Design the moving table of a slide, 5,000 a year. Datum: its middle in x and y; z from the machine plate.

- Fixture, on top at z 68 or lower: M8 at x ±30, y ±29; 6 mm pins at x 0, y ±29. 60 kg, up to 80 mm off centre.
- Two carriages, centres x ±27, 51 long and 60 wide, tops at z 22. M3 screws come up through them on 26 × 53 and enter 6 mm.
- Drive nut: axis z 36.5, body 28 × 33, flange against the −x end, M4 at y ±16.5, z 36.5 ±9.5. Thrust 235 N. It must be able to shift 0.25 mm to find the screw, which is 16 mm thick and runs on through the whole table.
- Body around it: 64.5 wide inside up to z 28.8, 54 wide up to 51.2, then a 34 mm slot up to 53.8. Outside, it is 60.5 wide from z 31 to the top.
- A 40 × 0.1 dust band runs through lengthwise, underside at z 59.8.
- End covers: M4 at y ±28, z 61; 2.5 mm pegs at y ±24, z 65. Band guides: 2.5 mm pegs at y ±12, z 56.2.

Seen from the end, every demand fits one section: a wide top, a neck through the slot, a saddle for the nut and a foot on the carriages. So it is extruded in 6063-T6, sawn to 106 mm, which spans both carriages, then machined and anodised.

The top is 74 mm wide and the neck 32, leaving 1 mm a side in the slot. The band passes through a 42 × 6 mm opening with 3.5 mm of metal above and 3.9 below. That lower web is the weak place: with the load fully off centre, about 1,100 N acts 13 mm out from the neck, giving some 53 MPa over the table's length.

The foot is 6 mm thick, two diameters of M3 thread. A milled recess 1.5 mm deep gives both carriages one shoulder to line up on. The nut's bore is 28.5 mm, for its 0.25 mm of shift. One fixture pin gets a round hole and the other a slot.

The part in CadQuery (millimetres):

```python
"""Table."""

import math
import cadquery as cq

STOCK = 0.4  # milled off the top
LEAD_IN = 0.4  # chamfer at the mouth of the nut's seat


def four(u, v, centre=(0, 0)):
    """The corners of a u x v pattern."""
    return [(centre[0] + a * u / 2, centre[1] + b * v / 2) for a, b in ((-1, -1), (1, -1), (1, 1), (-1, 1))]


def mirrored(half):
    return half + [(-u, v, r) for u, v, r in reversed(half)]


AXIS_Z = 36.5  # ball screw
SEAT_Z = 5
BLOCK_W = 60
BLOCK_H = 17
BLOCK_AT, BLOCK_HOLES = (-27, 27), four(26, 53)
TABLE_L, TABLE_W, TABLE_Z, UNDER_Z, SKIRT_Z, SKIRT_W = 106, 74, 68, 54.6, 53.3, 67
LOAD_HOLES = four(60, 58)  # M8, for screws that go in 13 at most
DOWEL_D, DOWEL_DEEP, DOWEL_SLOT, TABLE_DOWELS = 6, 7, 7, [(0, 29), (0, -29)]  # 6 H9 hole and slot, for ISO 8734 pins
NECK_W, SHOULDER_Z, SADDLE_W, FOOT_W, FOOT_T, CHANNEL_W = 32, 50.3, 41, 63, 6, 18
BLOCK_SEAT_W, BLOCK_SEAT_DEEP = 60.2, 1.5  # its -y flank is the datum shoulder for both blocks
PASSAGE_W, PASSAGE_Z = 42, (58.5, 64.5)  # for the band
NUT_SEAT_D, NUT_SEAT_L, TABLE_THREAD = 28.5, 35, 12  # the nut finds the screw's axis in this seat before it is tightened
FOOT_Z = SEAT_Z + BLOCK_H
FOOT_HOLES = [(at + x, y) for at in BLOCK_AT for x, y in BLOCK_HOLES]
COVER_SCREWS = [(-28, 61), (28, 61)]
PEG_HOLE = 2.7
SHOE_PEGS = [(-12, 56.2), (12, 56.2)]
COVER_PEGS = [(-24, 65), (24, 65)]
SHOE_PEG = 4
NUT_PCD = 38
NUT_HOLES = four(NUT_PCD * math.cos(math.radians(30)), NUT_PCD / 2)
TABLE_SECTION = mirrored([
    (TABLE_W / 2, TABLE_Z + STOCK, 1.5), (TABLE_W / 2, SKIRT_Z, 0.5), (SKIRT_W / 2, SKIRT_Z, 0.4), (SKIRT_W / 2, UNDER_Z, 0.4),
    (NECK_W / 2, UNDER_Z, 0.5), (NECK_W / 2, SHOULDER_Z, 0.5), (SADDLE_W / 2, SHOULDER_Z, 3), (SADDLE_W / 2, FOOT_Z + FOOT_T, 1),
    (FOOT_W / 2, FOOT_Z + FOOT_T, 1), (FOOT_W / 2, FOOT_Z - BLOCK_SEAT_DEEP, 0.4), (CHANNEL_W / 2, FOOT_Z - BLOCK_SEAT_DEEP, 0.4),
    (CHANNEL_W / 2, AXIS_Z + CHANNEL_W / 2, 8.5)])


def outline(plane, corners):
    """A closed outline with square corners (u, v, r), each rounded by its own radius."""
    for i, (u, v, r) in enumerate(corners):
        before, after = corners[i - 1], corners[(i + 1) % len(corners)]
        a, b = math.dist((u, v), before[:2]), math.dist((u, v), after[:2])
        au, av = (before[0] - u) / a * r, (before[1] - v) / a * r
        bu, bv = (after[0] - u) / b * r, (after[1] - v) / b * r
        k = 1 - math.sqrt(0.5)
        start = (u + au, v + av)
        plane = plane.lineTo(*start) if i else plane.moveTo(*start)
        plane = plane.threePointArc((u + k * (au + bu), v + k * (av + bv)), (u + bu, v + bv))
    return plane.close()


def end_holes(way, places, d, depth):
    """Holes at places (y, z), drilled into the end face that looks along +x or -x."""
    face = cq.Workplane("YZ", origin=(way * TABLE_L / 2, 0, 0))
    return face.pushPoints(places).circle(d / 2).extrude(-way * depth)


end = TABLE_L / 2
table = outline(cq.Workplane("YZ", origin=(-end, 0, 0)), TABLE_SECTION).extrude(TABLE_L)

passage = (
    cq.Workplane("XY", origin=(0, 0, sum(PASSAGE_Z) / 2))
    .box(TABLE_L, PASSAGE_W, PASSAGE_Z[1] - PASSAGE_Z[0])
    .edges("|X").fillet(1)
)
block_seat = (
    cq.Workplane("XY", origin=(0, -BLOCK_W / 2, 0))
    .box(TABLE_L, BLOCK_SEAT_W, FOOT_Z, centered=(True, False, False))
)
top = cq.Workplane("XY", origin=(0, 0, TABLE_Z))
table = (
    table.cut(passage)
    .cut(block_seat)
    .cut(top.box(TABLE_L + 2, TABLE_W + 2, 2 * STOCK, centered=(True, True, False)))
)

# A round hole, and a slot that points at it.
hole, slot = TABLE_DOWELS
table = (
    table.cut(top.pushPoints(LOAD_HOLES).circle(8 / 2).extrude(SKIRT_Z - TABLE_Z))
    .cut(top.pushPoints([hole]).circle(DOWEL_D / 2).extrude(-DOWEL_DEEP))
    .cut(top.pushPoints([slot]).slot2D(DOWEL_SLOT, DOWEL_D, 90).extrude(-DOWEL_DEEP))
    .cut(cq.Workplane("XY", origin=(0, 0, FOOT_Z)).pushPoints(FOOT_HOLES).circle(3 / 2).extrude(FOOT_T))
)

# The chamfer at the mouth of the nut's seat
lead_in = (
    cq.Workplane("YZ", origin=(-end, 0, AXIS_Z))
    .circle(NUT_SEAT_D / 2 + LEAD_IN)
    .extrude(2 * LEAD_IN, taper=45)
)
table = table.cut(end_holes(-1, [(0, AXIS_Z)], NUT_SEAT_D, NUT_SEAT_L)).cut(lead_in)

nut_screws = [(y, AXIS_Z + z) for y, z in NUT_HOLES]
table = (
    table.cut(end_holes(-1, nut_screws + COVER_SCREWS, 4, TABLE_THREAD))
    .cut(end_holes(1, COVER_SCREWS, 4, TABLE_THREAD))
    .cut(end_holes(1, SHOE_PEGS + COVER_PEGS, PEG_HOLE, SHOE_PEG + 1))
    .cut(end_holes(-1, SHOE_PEGS + COVER_PEGS, PEG_HOLE, SHOE_PEG + 1))
)

result = table
```
